Our delivery robot's front cover needs a fixing point at its side, just ahead of the drive tyre. Datum: floor midway between the wheels, x to the side, y rearward.

You can fix to the front face of a pillar, 20 wide, centred at x 93.8, y -80, with M4 threads at z 120 and 180. The cover's skirt has its inner face at x 195, y -94, leaning 3 degrees inward to the front, with an M4 screw coming in at z 44. The bumper pushes there with about 40 N.

In between, a rocking wheel carrier (x 105 to 135) reaches up to z 163. The tyre (x 145 to 191) comes forward to y -92 at axle height. A 75 mm caster wheel on the floor sweeps 60 mm at axle height, less above it, round a swivel that gets as far back as (125, -140). The deck is at z 209. We need 2,000 a year.

A free way from pillar to skirt goes over the carrier and down in front of the tyre. One strip of 3 mm galvanised steel does it, laser-cut with two upright bends.

An 18 mm wide root lies on the pillar. The arm crosses at z 167 to 195, 4 mm above the carrier's highest point and 14 under the deck. It turns 18 degrees forward, which takes the leg past the front of the tyre.

The leg's inner edge slants from 40 mm off the second bend's corner at the top to 16 at the foot. At 40, the foot's inner edge would come within 51 mm of the caster's swivel, inside its 60 mm sweep. At 16 it stays about 63 away. Above the tab, the outer edge lies 9 mm in from that corner, so the leg is 31 mm wide at the top and 11 just above the tab.

The second bend turns a 20 mm high tab back, flat along the skirt. Its hole takes a pressed M4 nut. Of the 40 N, 12 N acts square to the leg: 12 × 123 / 46.5 = 32 MPa at its top. The other 38 N acts edgewise and adds 38 × 123 / 480 = 10 MPa.

The model, in OpenSCAD:

```openscad
// Right cover bracket.
// From the pivot pillar over the carrier, and down ahead of the tyre to the front cover's skirt.

$fn = 96;
eps = 0.01;

WIDTH = 420;
LENGTH = 490;
SIDE = WIDTH / 2;
END = LENGTH / 2;
WALL = 3;
DRAFT = 0.6;
SHUT_OFF = 3;
SLOPE = tan(DRAFT);
SKIRT_INSET = 12;
PAN_T = 3;
CLEAR_4 = 4.5;
CLINCH_4 = 5.4;
COVER_SCREW_Z = 44;
COVER_SCREW_Y = 94;
CARRIER_X = 120;
PIVOT_Y = -65;
CARRIER_W = 30;
PIVOT_PILLAR = [20, 30];
PIVOT_ROOM = CARRIER_W / 2 + 1.2;
PIVOT_PILLAR_X = CARRIER_X - PIVOT_ROOM - PIVOT_PILLAR[0] / 2;
PIVOT_END = CARRIER_X + PIVOT_ROOM;
COVER_ROOT_Y = PIVOT_Y - PIVOT_PILLAR[1] / 2;
COVER_ROOT_W = 18;
COVER_ROOT_Z = [120, 180];
COVER_ARM_Z = [167, 195];
COVER_ARM_TURN = 18;
// the leg's inner edge from the tab's bend, just under the foot and at the top; the tab's bend and tip from the screw
COVER_LEG = [15, 40];
COVER_TAB = [-15, 8];
PAN_TAB_W = 20;

t = PAN_T;
under = COVER_ARM_Z[0];
top = COVER_ARM_Z[1];
foot = COVER_SCREW_Z - PAN_TAB_W / 2;
shoulder = COVER_SCREW_Z + PAN_TAB_W / 2;
inner = PIVOT_PILLAR_X - COVER_ROOT_W / 2;
outer = PIVOT_PILLAR_X + COVER_ROOT_W / 2;

// The unit vector at an angle from +x
function dir(a) = [cos(a), sin(a)];

function base_half_width(inset, y) = SIDE + 1 - inset - abs(y) * SLOPE;

// The side screw's seat, in the middle of the tab's thickness
tab_turn = 90 - SHUT_OFF;
seat = [base_half_width(SKIRT_INSET, COVER_SCREW_Y), -COVER_SCREW_Y]
    - dir(-SHUT_OFF) * (WALL + t / 2);
corner = seat + dir(tab_turn) * COVER_TAB[0];
tip = seat + dir(tab_turn) * COVER_TAB[1];
root = [inner, COVER_ROOT_Y - t / 2];
inward = dir(180 - COVER_ARM_TURN);
reach = (root[1] - corner[1]) / inward[1];

// [point, heading] along a bend of radius r at p, from heading a to heading b
function bend(p, a, b, r, steps = 32) =
    let (
        s = sign(b - a),
        start = p - dir(a) * r * tan(abs(b - a) / 2),
        centre = start + dir(a + 90) * s * r
    )
    [for (i = [0 : steps])
        let (h = a + (b - a) * i / steps)
        [centre - dir(h + 90) * s * r, h]];

// A strip of even width along a path of [point, heading]
module strip(path, width) {
    n = len(path);
    polygon(concat(
        [for (p = path) p[0] + dir(p[1] + 90) * width / 2],
        [for (i = [n - 1 : -1 : 0]) path[i][0] - dir(path[i][1] + 90) * width / 2]
    ));
}

// A polygon with all its corners rounded
module outline(points, r) {
    offset(r = r) offset(delta = -r) polygon(points);
}

// Cuts across the web, drawn from the tab's bend inward and up
module web_cut() {
    translate([corner[0], corner[1], 0])
        rotate([90, 0, 180 - COVER_ARM_TURN])
            linear_extrude(2 * END, center = true)
                children();
}

module right_cover_bracket() {
    difference() {
        translate([0, 0, foot])
            linear_extrude(top - foot)
                strip(concat(
                    [[root, 0]],
                    bend(corner + inward * reach, 0, -COVER_ARM_TURN, 1.5 * t),
                    bend(corner, -COVER_ARM_TURN, tab_turn, 1.5 * t),
                    [[tip, tab_turn]]
                ), t);

        translate([0, -END, 0])
            cube([outer + eps, END, COVER_ROOT_Z[0] - COVER_ROOT_W / 2]);

        // The arch over the carrier, and the leg's edge above the tab
        rotate([90, 0, 0])
            linear_extrude(END)
                outline([[outer, 0], [PIVOT_END, 0], [PIVOT_END, under], [outer, under]], t);
        web_cut()
            outline([[COVER_LEG[0], foot - 2 * t], [reach, foot - 2 * t],
                     [reach, under], [COVER_LEG[1], under]], t);
        web_cut()
            outline([[-t, shoulder], [3 * t, shoulder],
                     [3 * t, top + t], [-t, top + t]], t / 2);

        translate([seat[0], seat[1], COVER_SCREW_Z])
            rotate([0, 90, -SHUT_OFF])
                cylinder(d = CLINCH_4, h = 2 * t, center = true);
        for (z = COVER_ROOT_Z)
            translate([PIVOT_PILLAR_X, COVER_ROOT_Y + eps, z])
                rotate([90, 0, 0])
                    cylinder(d = CLEAR_4, h = t + 2 * eps);
    }
}

right_cover_bracket();
```
